Guests press and sometimes lean on a delivery robot's touch screen. Inside the head's plastic back, something must lead that push into the neck: take 50 N at a point 100 mm above the centre of the head's cover glass. All positions are from that centre; the touch screen's own centre lies 9 mm lower. The neck's four M4 screws enter from behind at ±40 mm, 63 and 91 mm down; the back's upper pair is at ±38 mm, 118 mm up. A 16 mm cable socket passes 25 mm to the side, 77 mm down. A circuit board stands 9.5 mm off the back's inner face, on 6 mm posts at ±51 mm. Weight this high makes the robot easier to tip. It stays dry, and 2,000 are made a year.

A flat plate against the inner face is enough, and laser cutting needs no tool. I use S355, 4 mm thick, which gives the M4 screws one diameter of thread and leaves 5.5 mm below the board.

The plate is 94 mm wide, so it passes between the board's posts, and 228 mm long, so it reaches both groups of screws. A 54 × 138 mm window takes out 0.23 kg and leaves a 20 mm rail on each side.

The rails' lower ends, 36 mm below the glass's centre, are the weakest place. The push gives 50 N × 136 mm = 6.8 N m there. Two rails of 20 × 4 mm have a section modulus of 107 mm³, so the stress is 64 MPa, far below the steel's 355 MPa. The window's corners have 8 mm radii. The plate is tapped in a jig and zinc plated.

CAD program (FreeCAD, mm):

```python
"""Head spine. Inside the head's back. It leads a push on the screen into the neck bracket."""

import FreeCAD as App
import Part
from FreeCAD import Vector

HEAD_D = 70
HEAD_WALL = 2.5
NECK_SCREWS, NECK_HOLE = [(x, y) for x in (-40, 40) for y in (-91, -63)], (25, -77)
SPINE, SPINE_Y, SPINE_SCREWS = (94, 228, 4), 13, [(-38, 118), (38, 118)]
PLATE_T = 5


def oblong(width, height, radius, thickness, z, at=(0, 0)):
    """A plate with rounded corners, centred on at, which rises from z."""
    x, y = at
    box = Part.makeBox(width, height, thickness, Vector(x - width / 2, y - height / 2, z))
    return box.makeFillet(radius, [e for e in box.Edges if e.BoundBox.ZLength > thickness / 2])


def holes(z, places, d):
    """Holes through the sheet that lies on z."""
    return [Part.makeCylinder(d / 2, PLATE_T + 2, Vector(x, y, z - 1)) for x, y in places]


floor = -HEAD_D + HEAD_WALL
spine = oblong(SPINE[0], SPINE[1], 6, SPINE[2], floor, (0, SPINE_Y))
spine = spine.cut(oblong(SPINE[0] - 40, SPINE[1] - 90, 8, SPINE[2], floor, (0, SPINE_Y + 20)))
spine = spine.cut(holes(floor, NECK_SCREWS + SPINE_SCREWS, 4))
spine = spine.cut(holes(floor, [NECK_HOLE], 16.2))

result = spine.removeSplitter()
Part.show(result)
```
